This piece runs across the bed of a hand-pulled garden wagon, over the steered front axle, and passes the bed's load to the kingpin. 30,000 a year.

It fits between two side rails, channels open inward, whose webs are 513.6 mm apart inside. The channels are 23 mm high inside, and a 2.5 mm floor mesh has to lie on top of your piece within that height. The kingpin stands at mid-length: 15.7 mm shank pointing down, 20 mm round head, which can be made as tall as suits you but may not rise above your top face. A 78 mm round steel plate, 4 mm thick, with a 16 mm hole, is welded underneath, centred on the kingpin, and takes the upward reaction.

Load: 660 N down at each end and 680 N spread along the length. The kingpin also pulls down when the wagon is lifted. Outdoor use, painted with the bed.

The ends hang from a central support, so the moment peaks at the kingpin hole: 660 N x 257 mm plus 680 N x 514 / 8 mm, about 213 N·m. Height is limited to 20.5 mm, so I take a tube 20 mm high and gain section in width: 40 x 20 x 1.5 mm in S355, sawn square to 513.6 mm.

The lower wall is drilled 16 mm for the shank and the upper wall 20.2 mm, so the head drops in from above and stands on the lower wall. A downward pull then bears on steel, and the seam round the head's top only holds it in place. The 40 mm width leaves about 10 mm of upper wall on each side of the larger hole. With the plate welded below, the section there is about 900 mm³, giving about 235 MPa against a yield of 355.

The model, in OpenSCAD:

```openscad
// Front cross member.

$fn = 96;

BOX_W = 533;
STRIP_T = 2;
LEAF_BORE = 4.6;
HINGE_OUT = LEAF_BORE / 2 + STRIP_T;
BED_W = round(BOX_W - 4 * HINGE_OUT);
RAIL_T = 1.2;
// a cross member over each axle
CROSS_W = 40;
CROSS_H = 20;
CROSS_T = 1.5;
HEAD_D = 20;
KINGPIN_HOLE = 16;
WELD_GAP = 0.2; // of a hole over what is welded into it
CROSS_L = BED_W - 2 * RAIL_T;
TUBE_R = 3;

studs = [0];
hole = KINGPIN_HOLE;

eps = 0.01;

module rounded_bar(l, w, h, r) {
    rotate([90, 0, 90])
        linear_extrude(height = l, center = true)
            offset(r = r)
                square([w - 2 * r, h - 2 * r], center = true);
}

module bore() {
    rounded_bar(CROSS_L + 2 * eps, CROSS_W - 2 * CROSS_T, CROSS_H - 2 * CROSS_T, TUBE_R - CROSS_T);
}

module member() {
    difference() {
        rounded_bar(CROSS_L, CROSS_W, CROSS_H, TUBE_R);
        bore();
        for (x = studs)
            translate([x, 0, 0]) {
                cylinder(d = hole, h = CROSS_H + 2 * eps, center = true);
                cylinder(d = HEAD_D + WELD_GAP, h = CROSS_H / 2 + eps);
            }
    }
}

member();
```
